This stud carries a guide roller under the chassis of a welding carriage. Measured upward from the roller's lower face, two bearings of 10 mm bore and their spacer fill 18 mm, and a collar of 10 mm bore follows up to 21.5 mm. Then comes the chassis ear, 11.5 mm thick with a reamed 8 mm hole, and above it a 1.6 mm washer and an M8 lock nut 9.2 mm high. The lower inner ring must be held from below. The rail loads the roller with 350 N parallel to the stud, 14.5 mm off its axis, and with 130 N sideways at the roller's middle. A welder must be able to hold the stud still while he turns the nut. The yearly need is 600.

One nut should clamp bearings, spacer, collar and ear together. A head of 13 × 3 mm holds the lower inner ring. The bearing seat is 9.98 mm in diameter and 21 mm long, 0.5 mm shorter than the stack, so the nut presses on the collar and not on the stud's own shoulder.

The shank is 7.97 mm in diameter and 24 mm long. Its last 14 mm are threaded M8, and the tip stands 1.2 mm out of the nut.

The loads bend the shank at the ear with 350 × 14.5 + 130 × 12.5 = 6,700 N mm. Its section modulus is 50 mm³, so that is 134 MPa, which C45 bears easily.

The head has a socket for a 5 mm hexagon key and the tip one for a 4 mm key, so the stud can be held from either end. It is turned, the sockets are broached, and it is blackened.

The part in CadQuery (millimetres):

```python
"""Roller stud. z runs up from the underside of the head; the roller's lower face is at z = 3."""

from math import cos, radians, tan
import cadquery as cq

EDGE = 0.4  # lead-in on shaft ends and bores
STUD_STEPS = [(13, 3), (9.98, 21)]
STUD_SHANK = (7.97, 24)
STUD_KEY, STUD_HEAD_KEY, STUD_SOCKET, STUD_PILOT = 4, 5, 4, 5.5
DRILL_POINT = 140


def drill(d, depth):
    """The room that a drill leaves in a hole, from z = 0 upwards."""
    r = d / 2
    return (
        cq.Workplane("XZ")
        .polyline([(0, 0), (r, 0), (r, depth), (0, depth + r / tan(radians(DRILL_POINT / 2)))])
        .close()
        .revolve(360, (0, 0, 0), (0, 1, 0))
    )


def hexagon(af, z0, z1):
    return cq.Workplane("XY", origin=(0, 0, z0)).polygon(6, af / cos(radians(30))).extrude(z1 - z0)


(head_d, head_long), (seat_d, seat_long) = STUD_STEPS
shank_d, shank_long = STUD_SHANK
shoulder = head_long + seat_long
tip = shoulder + shank_long

stud = (
    cq.Workplane("XZ")
    .polyline([
        (0, 0),
        (head_d / 2 - EDGE, 0),
        (head_d / 2, EDGE),
        (head_d / 2, head_long),
        (seat_d / 2, head_long),
        (seat_d / 2, shoulder - EDGE),
        (seat_d / 2 - EDGE, shoulder),
        (shank_d / 2, shoulder),
        (shank_d / 2, tip - EDGE),
        (shank_d / 2 - EDGE, tip),
        (0, tip),
    ])
    .close()
    .revolve(360, (0, 0, 0), (0, 1, 0))
    .cut(hexagon(STUD_HEAD_KEY, 0, STUD_SOCKET))
    .cut(hexagon(STUD_KEY, tip - STUD_SOCKET, tip))
    .cut(drill(STUD_HEAD_KEY, STUD_PILOT))
    .cut(drill(STUD_KEY, STUD_PILOT).rotate((0, 0, 0), (1, 0, 0), 180).translate((0, 0, tip)))
)

result = stud
```
